This nut joins an actuator's ball nut to its push tube, guides both, and must catch the load if the balls are lost.

Distances run forward from the ball nut's shoulder.
- Ball nut: nose M26x1.5, 12 long; body 32.5 across, reaching back to -30. Keep side loads off it.
- Push tube: starts at 18, M22x1 inside, 14 deep.
- Screw: steel, 16 mm, lead 5, round track 3.2 wide at the surface, 13.3 at its root.
- End stop: a ring 20.6 across meets this nut at 30, with 2,100 N.
- Guide tube: aluminium, 40 bore, four round ribs of 12.4 diameter centred on a 24 radius.

Thrust is 5,000 N either way, torque 3.8 Nm. Both nuts must stay locked at the angle where the catch runs clear. Greased. 4,000 a year.

Sliding on aluminium ribs and catching a steel screw both suit bronze, so it is turned from CuSn12 tube and fluted.

The body is 39.7 mm across. Four 13 mm flutes ride the ribs with 0.3 mm a side and take the torque, about 50 N each. A skirt reaches 28 mm back over the ball nut, clear by 0.15 mm all round. That gives 46 mm of guiding length and keeps side loads off the balls. The skirt is 1.1 mm thick under the flutes.

Inside, a helical ridge 1 mm wide and 14.6 across runs in the screw's track without touching. If the balls go, about three turns catch: 5,000 N over 156 mm² is 32 MPa in shear.

The front spigot takes the push tube. Its 20.5 mm relief is the weakest section, 114 mm² and 44 MPa. An M4 dog-point screw between two flutes locks the nuts together.

The part in FreeCAD (millimetres):

```python
"""Safety nut."""

import FreeCAD as App
import Part
from FreeCAD import Vector

EDGE = 0.5
RELIEF = 2
UNDERCUT = 0.3
RIBS = 4
RIB_R = 24
ROD_THREAD = 22
ROD_RELIEF_D = 20.5
SPIGOT_L = 12
LEAD = 5
NOSE_THREAD = 26
SAFETY_D, SAFETY_L, NOSE_ROOM, FLUTE_D = 39.7, 18, 14, 13
SKIRT_L, SKIRT_BORE = 28, 32.8  # the safety nut reaches back over the ball nut, and keeps side loads off it
SAFETY_BORE, RIDGE_D, RIDGE_W = 16.6, 14.6, 1
LOCK_D = 4
LOCK_Z = 6
LOCK_TURN = 45

Z = Vector(0, 0, 1)


def rod(d, z0, z1):
    """A round step between two heights."""
    return Part.makeCylinder(d / 2, z1 - z0, Vector(0, 0, z0))


def radial(turn):
    """The direction outward from the axis, at an angle from X."""
    return App.Rotation(Z, turn).multVec(Vector(1, 0, 0))


def rim(part, d, *heights):
    """The circular edges of one diameter at the given heights."""
    circles = [e for e in part.Edges if isinstance(e.Curve, Part.Circle)]
    return [e for e in circles for z in heights
            if abs(2 * e.Curve.Radius - d) + abs(e.Curve.Center.z - z) < 1e-4]


def one_turn(section, d):
    """One right-hand turn of the screw's lead, from a section in the XZ plane."""
    path = Part.Wire(Part.makeHelix(LEAD, LEAD, d / 2))
    return path.makePipeShell([section], True, True)


end = SAFETY_L + SPIGOT_L

x0, x1 = SAFETY_BORE / 2 - 2, SAFETY_BORE / 2
z0, z1 = RIDGE_W / 2, LEAD - RIDGE_W / 2
gap = Part.makePolygon([
    Vector(x0, 0, z0),
    Vector(x1, 0, z0),
    Vector(x1, 0, z1),
    Vector(x0, 0, z1),
    Vector(x0, 0, z0),
])

nut = rod(SAFETY_D, -SKIRT_L, SAFETY_L)
nut = nut.fuse(rod(ROD_RELIEF_D, SAFETY_L, SAFETY_L + RELIEF))
nut = nut.fuse(rod(ROD_THREAD, SAFETY_L + RELIEF, end)).removeSplitter()
nut = nut.makeChamfer(EDGE, rim(nut, SAFETY_D, -SKIRT_L, SAFETY_L) + rim(nut, ROD_THREAD, end))

nut = nut.cut(rod(SKIRT_BORE, -SKIRT_L, 0))
nut = nut.cut(rod(RIDGE_D, 0, end))
nut = nut.cut(rod(NOSE_THREAD, 0, NOSE_ROOM))
nut = nut.cut(rod(NOSE_THREAD + UNDERCUT, NOSE_ROOM - 2 * RELIEF, NOSE_ROOM))

turn = one_turn(gap, SAFETY_BORE)
nut = nut.cut([turn.translated(Vector(0, 0, z)) for z in range(2 * LEAD, end, LEAD)])

flute = rod(FLUTE_D, -SKIRT_L, SAFETY_L).translated(Vector(RIB_R, 0, 0))
nut = nut.cut([flute.rotated(Vector(0, 0, 0), Z, i * 360 / RIBS) for i in range(RIBS)])

nut = nut.cut(Part.makeCylinder(LOCK_D / 2, SAFETY_D, Vector(0, 0, LOCK_Z), radial(LOCK_TURN)))

result = nut
Part.show(result)
```
